Ink purged from a print head falls from the lower edge of its guard and has to be caught, at least 15 ml of it, in a felt pad 5 mm thick. Measured from two M4 threads, 50 mm apart, in the head's underside, the drip edge is 68 mm ahead and 26.5 mm above the catcher's mounting face, and the guard's front is 76 mm ahead: 70 mm wide, with a 15 mm flat in the middle and 20 degree ramps falling back to each side. Cases slide along that front and must touch nothing else, while a sensor looks forward underneath, on a 1.5 mm sheet bracket that the same screws clamp between the head and the catcher, its barrel starting 12.5 mm below the mounting face; 200 a year are needed.

The sensor below limits the depth, so the tray is a flat plate, 8 mm thick, that leaves 4.5 mm above the barrel. I mill it from 6061 and powder coat it. A folded sheet tray would need welded corners to hold ink.

The well is 6 mm deep over a 2 mm floor, with 1.5 mm walls, so it takes the 5 mm pad. A well that started clear of the head, 24 mm ahead of the screws' axes, would have about 3,050 mm². That makes 18 ml to the brim, but only 15 ml over the pad's 5 mm, and fibres fill about a fifth of a felt. So its pad would hold about 12 ml, 3 ml short of the need. The well's rear wall therefore stands 16 mm further back, 8 mm ahead of the screws' axes, and I ask the pad's designer for a felt to the well's outline, 64.5 mm long and 66 mm wide. With 0.5 mm of play all round, the pad has about 4,000 mm² and holds 16 ml, and 4 mm of metal stays between the well and the recesses for the screw heads.

Seen from above, the front copies the guard's flat and ramps and stays 1 mm behind them, so a passing case meets only the guard. The drip edge still lies 5.5 mm inside the well's front wall.

The rear stays solid for the two screws. Their heads sink 3.5 mm into the underside, out of the sensor's view.

The part in build123d (millimetres):

```python
"""Drip tray. It lies under its mounting face, z = 0; x points ahead, and the two screws are at x = 108."""

import math
from build123d import *

CLEAR = {3: 3.4, 4: 4.5, 5: 5.5, 6: 6.6, 8: 9}  # clearance holes, ISO 273
COUNTERBORE = {3: 6.5, 4: 8, 6: 11, 8: 14}  # for ISO 4762 and ISO 7380 heads
HEAD_L = 128
NOSE_W = 70
NOSE_L = 43
GUARD_T = 13
GUARD_FLAT = 15
GUARD_RAMP = 20
TRAY_X, TRAY_T, TRAY_R, TRAY_SETBACK = 96, 8, 5.5, 1
WELL_X = 116  # far enough back for a 5 mm pad that holds 15 ml
WELL_WALL = 1.5
WELL_DEPTH = 6
TRAY_SCREW_X, TRAY_SCREW_PITCH, TRAY_SEAT = 108, 50, 4.5
ON_FLOOR = (Align.CENTER, Align.CENTER, Align.MIN)
CUT = Mode.SUBTRACT


def grid(pitch, counts=(2, 2), centre=(0, 0)):
    """The points of an even pattern about a centre."""
    return [(centre[0] + (i - (counts[0] - 1) / 2) * pitch[0], centre[1] + (j - (counts[1] - 1) / 2) * pitch[1]) for i in range(counts[0]) for j in range(counts[1])]


def pair_y(pitch, centre=(0, 0)):
    return grid((0, pitch), (1, 2), centre)


TRAY_SCREWS = pair_y(TRAY_SCREW_PITCH, (TRAY_SCREW_X, 0))


def discs(d, z0, z1, points=((0, 0),), mode=Mode.ADD):
    with Locations(*[(x, y, min(z0, z1)) for x, y in points]):
        Cylinder(d / 2, abs(z1 - z0), align=ON_FLOOR, mode=mode)


def holes(d, z0, z1, points=((0, 0),)):
    discs(d, z0, z1, points, CUT)


def ramp_depth(width):
    """How far a ramp falls back over that width."""
    return width * math.tan(math.radians(GUARD_RAMP))


def tray_plan(rear, inset):
    """The tray seen from above: its front follows the guard's ramps, a little behind them."""
    front, side = HEAD_L + NOSE_L + GUARD_T - TRAY_SETBACK - inset, NOSE_W / 2 - inset
    flat = GUARD_FLAT / 2 - inset * math.tan(math.radians(GUARD_RAMP / 2))
    shoulder = front - ramp_depth(side - flat)
    with BuildSketch(mode=Mode.PRIVATE) as plan:
        Polygon((rear, -side), (shoulder, -side), (front, -flat), (front, flat), (shoulder, side), (rear, side), align=None)
        fillet(plan.vertices(), TRAY_R - inset)
    return plan.sketch


outline, well = tray_plan(TRAY_X, 0), tray_plan(WELL_X, WELL_WALL)
with BuildPart() as p:
    extrude(outline, amount=-TRAY_T)
    extrude(well, amount=-WELL_DEPTH, mode=CUT)
    holes(CLEAR[4], -TRAY_T, 0, TRAY_SCREWS)
    holes(COUNTERBORE[4], -TRAY_T, -TRAY_SEAT, TRAY_SCREWS)

result = p.part
```
